Please close the back of a tilting camera head on a small drone. All sizes are from the pivot's middle: x along the pivot, y up and z forward with the camera level.

The front shell ends at z 0. It is 10.6 mm wide and 9.4 mm high, with a pocket of 8.2 × 7 mm, and carries the front halves of two 3 mm trunnions out to x ±8.4. The camera, 6 × 6 mm, has its back at z 0 and must be held there. Its flat cable, 0.2 mm thick, leaves to the rear at y −2.9 and needs a way 4.5 mm wide.

The head turns from level to 90° down between cheeks 11 mm apart. Behind it a fixed wall stands at z −7. Two fixed stops, x ±2.7 to ±6, begin at z −4.7 with their tops at y −2.2; they must hold the head level. A wall may push the camera back with 39 N. Make 100,000 a year.

A back that turns close to a wall should be round, so this one is half a cylinder of 4.7 mm radius about the pivot, as high as the front shell.

The hollow inside is only 5 mm wide. The 6 mm camera therefore rests on 0.5 mm of solid plastic at either side and can't be pushed in. Two lips, 0.8 mm deep, fit the front shell's pocket with 0.05 mm a side and line up the halves for gluing. The rear halves of the trunnions complete the pivot.

Two lugs reach back to z −6.1, with their undersides at y −2.2, and land on the stops when the camera is level. As the head tilts they swing at 6.5 mm at most, 0.5 mm short of the wall. The cable leaves through a slit of 4.6 × 0.8 mm.

It is injection moulded in ABS. Hollow, slit and lugs all lie along z, so the mould opens straight.

The model, in build123d:

```python
"""Head back."""

import math
from build123d import *

DRAFT = 0.7
SMALL_WALL = 1.2
POD_WALL = SMALL_WALL
HEAD_W = 10.6
HEAD_H = 9.4
STOP_X = (2.7, 5.2)
STOP_Z = -2.2
STOP_LUG_T = 2.5
FLAT_CABLE_Z = -2.9
TRUNNION_D = 3
TRUNNION_X = 8.4
CAMERA_BODY = (6, 3.3)


def slab(x, y, z, mode=Mode.ADD, draft=0.0, turns=(0,)):
    """A block between two values of x, y and z, once for each turn about the z axis; with draft it narrows toward the second z."""
    long, wide, high = (abs(b - a) for a, b in (x, y, z))
    lean, way = high * math.tan(math.radians(draft)), math.copysign(1, z[1] - z[0])
    foot = Plane((min(x), max(y) if way > 0 else min(y), z[0]), x_dir=(1, 0, 0), z_dir=(0, -way, 0))
    block = Solid.make_wedge(long, high, wide, lean, lean, long - lean, wide - lean, foot)
    add([block.rotate(Axis.Z, turn) for turn in turns], mode=mode)


def about(middle, size):
    return middle - size / 2, middle + size / 2


def half_trunnions(side):
    with BuildSketch(Plane.YZ) as half:
        Circle(TRUNNION_D / 2)
        Rectangle(TRUNNION_D, TRUNNION_D, align=(Align.CENTER, Align.MIN if side > 0 else Align.MAX), mode=Mode.INTERSECT)
    extrude(half.sketch, amount=TRUNNION_X, both=True)


with BuildPart() as back:
    with BuildSketch(Plane.YZ):
        Circle(HEAD_H / 2)
        Rectangle(HEAD_H, HEAD_H, align=(Align.CENTER, Align.MAX), mode=Mode.INTERSECT)
    extrude(amount=HEAD_W / 2, both=True)
    slab(about(0, HEAD_W), about(0, 2 * HEAD_H), (0, -HEAD_H), Mode.INTERSECT, DRAFT)
    half_trunnions(-1)
    with BuildPart(mode=Mode.SUBTRACT):
        with BuildSketch(Plane.YZ):
            Circle(HEAD_H / 2 - POD_WALL)
        extrude(amount=HEAD_W / 2, both=True)
        slab(about(0, CAMERA_BODY[0] - 1), about(0, 2 * HEAD_H), (0, -HEAD_H), Mode.INTERSECT, DRAFT)
    slab(about(0, 4.6), about(FLAT_CABLE_Z, 0.8), (0, -HEAD_H), Mode.SUBTRACT)  # slit for the flat cable
    for k in (1, -1):  # lugs that rest on the stops, and lips that locate in the front shell
        slab([k * x for x in STOP_X], (STOP_Z, STOP_Z + STOP_LUG_T), (-HEAD_H / 2 + 1.2, -HEAD_H / 2 - 1.4))
        slab((k * (CAMERA_BODY[0] / 2 + 0.05), k * (HEAD_W / 2 - POD_WALL - 0.05)), about(0, HEAD_H - 2 * POD_WALL - 0.1), (0, 0.8))

result = back.part
```
